Upper deck of an indoor wheeled robot: it carries electronics and ties posts and wheel guides together. Positions (x, y) in mm from the middle of the wheel axle, x rearward.
- Posts, M8: (-70, ±103), (90, ±103), (200, ±103).
- Guide rods, 12 mm, held sideways: (±42, ±146); up to 68 N upward at each.
- Lidar, 48 across, hangs through at (-205, 0); M3 on a 50 square. Fan, 57 bore, at (20, 0); M4 on a 50 square.
- Units, M4: 140 × 56 about (45, -168); 50 × 150 about (152, 0). Board, M3: 50 × 70 about (-165, -100).
- Cover lugs, M4: (-125, ±204), (217, ±92), (218, ±24). Panel below, M4: (48, 211), (92, 211). Cable clip, M4: (118, 192).
- Tabs from below: 20 × 2 at (160, 115); 20 × 3 at (-92, ±110), long sides 34° from the y axis, outer ends rearward.
- Cables pass at (165, -140) and (156, 146); a screwdriver at (200, ±35).
- Cover's inside: 481 × 454, from x = -243 to 238, rounded corners.
- 200 a year.

Everything here is a hole in a flat plate, so it is one laser-cut sheet. In 3 mm aluminium 5052-H32 it weighs about 1.5 kg; steel of that thickness would weigh 4.4 kg. The springs push up with at most 4 × 68 = 272 N, close to the posts.

The outline follows the cover 2 mm inside its wall. Post holes are 9 mm for M8. The rod holes are 12.1 mm, because they locate the rods' upper ends. A laser holds about 0.1 mm, which is all the play they have, so they are cut at 11.7 mm and reamed.

Three millimetres give an M4 screw only four turns of thread, so the M4 points for units, fan and cover lugs are 5.4 mm holes for self-clinching nuts. The lidar's light M3 screws get tapped holes, and the board stands on clinched standoffs in 4.2 mm holes. The panel below has its own threads, so its two holes are plain 4.5 mm.

One 30 mm hole takes a grommet. A slot 116 × 24 passes the main bundle side by side. Two 12 mm holes let a screwdriver through.

CAD program (CadQuery, mm):

```python
"""Deck plate."""

import math
import cadquery as cq

BODY = (
    (10, -251.5, 255.2, 236, -50, 3.4, 4.4, 0, 0),
    (194, -247, 250.7, 231.5, -50, 3.4, 4.4, 0, 0),
    (214, -246.5, 250, 231, -50, 3.4, 4.4, 0, 0),
    (234, -246, 241.7, 230.5, -50, 3.4, 4.5, 0, 0),
    (254, -245.5, 241, 230, -50, 3.4, 4.5, 0, 0),
    (350, -243, 238.5, 227.5, -50, 3.4, 4.5, 0, 0),
    (376, -242.3, 236.5, 226.5, -53, 3.4, 4.6, 0.3, 1),
    (392, -241.8, 229, 225.5, -56, 3.4, 4.8, 0.6, 3),
    (440, -240.3, 179, 222, -65, 3.5, 4.8, 2, 8),
    (470, -239, 128, 219, -68, 3.7, 3.5, 3, 10),
    (515, -236, 80, 217, -68, 4.0, 2.8, 3, 8),
    (570, -227, 50, 215, -68, 4.4, 2.7, 3, 4),
    (640, -211, 40, 214, -68, 4.6, 2.8, 3, 3),
    (730, -188.5, 42, 213.5, -69, 4.3, 3.1, 3, 3),
    (775, -178, 45, 213, -78, 4.0, 3.4, 3, 3),
    (885, -151, 62, 213, -62, 3.6, 3.9, 3, 3),
    (970, -131, 83, 212, -50, 3.3, 4.2, 3, 3),
    (1050, -112, 110, 211, -38, 2.9, 4.4, 3, 3),
    (1090, -101, 128, 208, -33, 2.8, 4.4, 3, 3),
    (1120, -92, 144, 203, -26, 2.7, 4.4, 3, 3),
    (1165, -70, 174, 193, -10, 2.6, 4.4, 3, 3))
AROUND = 48  # points of a section
WALL = 3  # formed ABS covers
BOND, FIT = 0.1, 0.25  # adhesive under a bonded block; play of a printed piece in its seat
SLOT_END = -15
SERVICE_X = 70
SIDES = (-1, 1)
SHEET = 2
CLEARANCE = {3: 3.4, 4: 4.5, 5: 5.5, 6: 6.6, 8: 9}
DECK_Z = 236
DECK_T = 3
DECK_TOP = DECK_Z + DECK_T
SLIDE_Y = 146
ROD_X = 42
ROD_D = 12
END_STOP_BOLTS = [(200, side * 35) for side in SIDES]
FOOT_BOLTS = [(x, y) for x in (-70, 90) for y in (-103, 103)]
POSTS = [*FOOT_BOLTS, (200, -103), (200, 103)]
SERVICE_CLIP = (118, 180)
SERVICE_CLIP_BOLT = 12
SERVICE_BOLTS = [(SERVICE_X + side * 22, 211) for side in SIDES]
DECK_FAN = (20, 0)
FAN_BOLTS = 50
FAN_BORE = 57
LIDAR_X, LIDAR_BOLTS = -205, 50
NAVIGATOR_AT, NAVIGATOR_BOLTS, DRIVER_AT, DRIVER_BOLTS = (45, -168), (140, 56), (152, 0), (50, 150)
POWER_AT = (160, 114, 147)
POWER_TAB = 20
SENSOR_AT = (-165, -100)
SENSOR_BOARD = (60, 80)
BOARD_EDGE = 5
CABLE_HOLE, CABLE_HOLE_D, CABLE_SLOT, CABLE_SLOT_SIZE, ACCESS_D = (165, -140), 30, (156, 146), (116, 24), 12
LUG_BOLT = 20


def stations(rows):
    """How far each row lies along the profile, and the slopes of its sizes there, which never overshoot."""
    steps = [math.hypot(b[0] - a[0], max(abs(v - u) for u, v in zip(a[2:4], b[2:4]))) for a, b in zip(rows, rows[1:])]
    rates = [[(v - u) / h for u, v in zip(a, b)] for a, b, h in zip(rows, rows[1:], steps)]
    slopes = [[2 * p * q / (p + q) if p * q > 0 else 0 for p, q in zip(a, b)] for a, b in zip(rates, rates[1:])]
    return [sum(steps[:k]) for k in range(len(rows))], [rates[0], *slopes, rates[-1]]


def row_at(rows, s):
    run, slopes = stations(rows)
    k = min(max(sum(r <= s for r in run) - 1, 0), len(rows) - 2)
    h = run[k + 1] - run[k]
    t = (s - run[k]) / h
    return [(1 + 2 * t) * (1 - t) ** 2 * a + t * (1 - t) ** 2 * h * p + t * t * (3 - 2 * t) * b + t * t * (t - 1) * h * q
            for a, b, p, q in zip(rows[k], rows[k + 1], slopes[k], slopes[k + 1])]


def crossing(rising, low, high):
    """Where a rising function passes zero."""
    for _ in range(40):
        middle = (low + high) / 2
        low, high = (middle, high) if rising(middle) < 0 else (low, middle)
    return low


def level(rows, z):
    return crossing(lambda s: row_at(rows, s)[0] - z, 0, stations(rows)[0][-1])


def on_skin(rows, s, turn):
    """A point of the skin; turn 0 is the back, 90 the right side, 180 the front."""
    z, front, back, half, widest, n_front, n_back, taper_front, taper_back = row_at(rows, s)
    c, d = math.cos(math.radians(turn)), math.sin(math.radians(turn))
    n, reach, taper = (n_back, back - widest, taper_back) if c > 0 else (n_front, widest - front, taper_front)
    r = (abs(c) ** n + abs(d) ** n) ** (-1 / n)
    return cq.Vector(widest + reach * r * c, (half - math.tan(math.radians(taper)) * reach * r * abs(c)) * r * d, z)


def skin_point(rows, s, turn):
    """A point of the skin and the way out there."""
    around = on_skin(rows, s, turn + 0.1) - on_skin(rows, s, turn - 0.1)
    upward = on_skin(rows, s + 1, turn) - on_skin(rows, s - 1, turn)
    return on_skin(rows, s, turn), around.cross(upward).normalized()


def plan(rows, z, depth):
    """The points (x, y) of the outline at height z, moved inward by depth."""
    s = level(rows, z)
    points = [p - n * depth for p, n in (skin_point(rows, s, 360 * k / AROUND) for k in range(AROUND))]
    return [(p.x, p.y) for p in points]


def grid(du, dv, u=0, v=0):
    """The corners of a hole pattern du by dv about (u, v); a pair if one of them is 0."""
    return sorted({(u + a * du / 2, v + b * dv / 2) for a in SIDES for b in SIDES})


def board_holes(size, u=0, v=0):
    return grid(size[0] - 2 * BOARD_EDGE, size[1] - 2 * BOARD_EDGE, u, v)


def lug_bolt(z, turn, rows=BODY):
    """The bolt (x, y) of a lug on a cover's inside at a plate's level."""
    point, way = skin_point(rows, level(rows, z), turn)
    inward = cq.Vector(-way.x, -way.y, 0).normalized()
    bulge = FIT if abs(turn) > 20 else 0  # the middle of the back is flat
    bolt = point + inward * (WALL + BOND + bulge + LUG_BOLT)
    return bolt.x, bolt.y


SKIRT_EARS = [lug_bolt(DECK_TOP, turn) for turn in (-6, 6)]  # the two cover lugs nearest the middle of the back
DECK_LUGS = [lug_bolt(DECK_TOP, turn) for turn in (-112, -22, 22, 112)]

SLOT_WALL = ((-222, SLOT_END - 5), (0, LIDAR_X + 38), (222, SLOT_END - 5))  # (y, x)
WALL_TAB = 20


def wall_tabs():
    """Planes at the middle of each leg of the slot wall, x along the leg, y into the wall."""
    return [cq.Plane(((x0 + x1) / 2, (y0 + y1) / 2, 0), (x1 - x0, y1 - y0, 0), (0, 0, -1))
            for (y0, x0), (y1, x1) in zip(SLOT_WALL, SLOT_WALL[1:])]


RODS = [p for side in SIDES for p in grid(2 * ROD_X, 0, 0, side * SLIDE_Y)]
BOX_HOLES = grid(*NAVIGATOR_BOLTS, *NAVIGATOR_AT) + grid(*DRIVER_BOLTS, *DRIVER_AT)
DECK_STANDOFFS = board_holes(SENSOR_BOARD, *SENSOR_AT)
DECK_TAPS = {3: grid(LIDAR_BOLTS, LIDAR_BOLTS, LIDAR_X)}
DECK_NUTS = DECK_LUGS + SKIRT_EARS + BOX_HOLES + grid(FAN_BOLTS, FAN_BOLTS, *DECK_FAN)
SERVICE_CLIP_NUT, ROD_HOLE = (SERVICE_CLIP[0], SERVICE_CLIP[1] + SERVICE_CLIP_BOLT), ROD_D + 0.1
STANDOFF_D, CLINCH_D = 4.2, 5.4  # self-clinching standoffs M3 and nuts M4

plate = (
    cq.Workplane("XY")
    .spline(plan(BODY, DECK_TOP + 5, WALL + 2), periodic=True, parameters=list(range(AROUND + 1)), makeWire=True)
    .extrude(DECK_T)
    .faces(">Z").workplane(origin=(0, 0, 0))
    .pushPoints(POSTS).hole(CLEARANCE[8])
    .pushPoints([(LIDAR_X, 0)]).hole(50)
    .pushPoints([DECK_FAN]).hole(FAN_BORE)
    .pushPoints([CABLE_HOLE]).hole(CABLE_HOLE_D)
    .pushPoints([CABLE_SLOT]).slot2D(*CABLE_SLOT_SIZE).cutThruAll()
    .pushPoints(END_STOP_BOLTS).hole(ACCESS_D)  # for a screwdriver, from above
    .pushPoints([(POWER_AT[0], POWER_AT[1] + SHEET / 2)]).rect(POWER_TAB + 1, SHEET + 0.5).cutThruAll()
    .pushPoints(DECK_STANDOFFS).hole(STANDOFF_D)
    .pushPoints([*DECK_NUTS, SERVICE_CLIP_NUT]).hole(CLINCH_D)
    .pushPoints(RODS).hole(ROD_HOLE)
    .pushPoints(SERVICE_BOLTS).hole(CLEARANCE[4])
)
for d, points in DECK_TAPS.items():
    plate = plate.pushPoints(points).hole(d)
for leg in wall_tabs():
    tab = cq.Workplane(leg).center(0, WALL / 2).rect(WALL_TAB + 1, WALL + 0.5).extrude(2 * DECK_T, both=True)
    plate = plate.cut(tab)

result = plate
```
